A small humanoid has no drive in its hands, but it clasps a 0.1 kg object between the two of them, waves, and lands on them when it falls. This is the left one, 400 a year. Datum: the elbow axis, which runs fore and aft along y; x points outward and z up, with the forearm hanging down. The hand is carried by the elbow servo, whose case spans x ±13, y ±23.5 and z 13 to −38, with M2.5 threads in both end faces at x = ±9.5, z = −35. A plug and its wires leave the case's outer side between z = −3 and −13 and must stay free. The fingertips should end 130 to 160 mm below the axis. Students handle it, so it should read as a hand at a glance.

With nothing to drive, the hand can be one folded sheet: 1.5 mm 5052-H32, laser-cut. In a fall it bends rather than breaks.

A flat blade runs down the outer side from z = −31, well below the plug. At its top two cheeks fold round the servo's end faces and take four M2.5 screws. They taper off by z = −76, which carries the load from the screws into the blade without a sudden step. The hole at x = 9.5 in each cheek ends 2 mm from the bend, where this sheet wants 3 mm, so folding would pull it out of round. These two holes are left out of the flat pattern for the laser, and drilled to 2.9 mm after folding.

At z = −124 the blade turns 50° inward. Two slots, 3 mm wide and 19 mm deep, divide this end into three fingers. They reach under an object that the other hand presses from its side, and end 141 mm below the elbow. A thumb folds in from the front edge and keeps the object from slipping out forward.

The outer corners of the fingers and the free corners of the cheeks are rounded, since students touch them. The slots run straight out through the fingertips and would leave four square corners there, which can scratch; these are rounded to 1 mm.

CAD program (build123d, mm):

```python
"""Left hand. A blade with a cuff round the elbow servo, a thumb in front and three fingers bent inward."""

from math import cos, radians, sin
from build123d import *

X = Vector(1, 0, 0)
Y = Vector(0, 1, 0)
T = 1.5  # bracket sheet, and its inside bend radius
M25_CLEAR = 2.9
SERVO_SIDE, SERVO_FACE = 13, 23.5  # from the axis to the long sides and the near end; half the depth
LUG_X = 9.5
LUG_FAR = 35
FAR_LUGS = [(-LUG_X, LUG_FAR), (LUG_X, LUG_FAR)]
HAND_TOP, CUFF_END, THUMB_ROOT, KNUCKLE = 31, 76, (95, 112), 124
FINGER_L, FINGER_BEND, FINGER_GAP = 23, 50, 3


def outline(*corners):
    """A face through corners (x, y), or (x, y, radius) where it is rounded."""
    with BuildSketch() as face:
        Polygon(*[corner[:2] for corner in corners], align=None)
        for x, y, radius in (corner for corner in corners if len(corner) > 2):
            fillet(face.vertices().sort_by_distance((x, y, 0))[0], radius)
    return face.sketch


def both_sides(*half):
    """An outline that is symmetric about its y axis."""
    return outline(*half, *[(-x, *rest) for x, *rest in reversed(half) if x])


def holes(d, places):
    with BuildSketch() as sketch:
        with Locations(*places):
            Circle(d / 2)
    return sketch.sketch


def bend(centre, start, end, length, t=T):
    """The bend between two walls, which lie toward start and end from its centre line."""
    with BuildPart() as part:
        with BuildSketch(Plane(centre, x_dir=start, z_dir=start.cross(start.cross(end)))):
            with Locations((1.5 * t, 0)):
                Rectangle(t, length)
        revolve(axis=Axis(centre, start.cross(end)), revolution_arc=start.get_angle(end))
    return part.part


def across(y):
    """The upright plane at y, seen from the front; it extrudes toward the front."""
    return Plane.XZ.offset(-y)


flat, root, (thumb_top, thumb_end) = SERVO_FACE - T, SERVO_SIDE, THUMB_ROOT
tip = Vector(cos(radians(FINGER_BEND)), 0, -sin(radians(FINGER_BEND)))
knuckle = Vector(root, 0, -KNUCKLE)
with BuildPart() as hand:
    with BuildSketch(Plane.YZ.offset(root + T)):
        with Locations((0, -(HAND_TOP + KNUCKLE) / 2)):
            Rectangle(2 * flat, KNUCKLE - HAND_TOP)
    extrude(amount=T)
    for s in (1, -1):
        add(bend((root, s * flat, -(HAND_TOP + CUFF_END) / 2), X, Y * s, CUFF_END - HAND_TOP))
    with BuildSketch(across(-SERVO_FACE), across(SERVO_FACE + T)):
        add(outline((root, -HAND_TOP), (-13, -HAND_TOP, 1.5), (-14.5, -37, 2), (root - 1, -CUFF_END), (root, -CUFF_END)))
        add(holes(M25_CLEAR, [(x, -y) for x, y in FAR_LUGS]), mode=Mode.SUBTRACT)  # the one beside each bend is drilled after folding
    extrude(amount=T)
    add(bend((root, -flat, -(thumb_top + thumb_end) / 2), X, -Y, thumb_end - thumb_top))
    with BuildSketch(across(-SERVO_FACE)):
        add(outline((root, -thumb_top), (-3, -113, 3), (-3, -128, 2), (root - 4, -thumb_end - 1), (root, -thumb_end)))
    extrude(amount=T)
    add(bend(knuckle, X, tip, 2 * flat))
    with BuildSketch(Plane(knuckle + tip * T, x_dir=Y, z_dir=tip)) as fingers:
        add(both_sides((flat, 0), (flat, -FINGER_L, 2)))
        with Locations((-flat / 3, -FINGER_L), (flat / 3, -FINGER_L)):
            SlotOverall(2 * (FINGER_L - 4), FINGER_GAP, rotation=90, mode=Mode.SUBTRACT)
        fillet(fingers.vertices().filter_by(lambda v: abs(v.X) < flat / 2 and v.Y < 1 - FINGER_L), 1)  # fingertip corners beside the slots
    extrude(amount=T)

result = hand.part
```
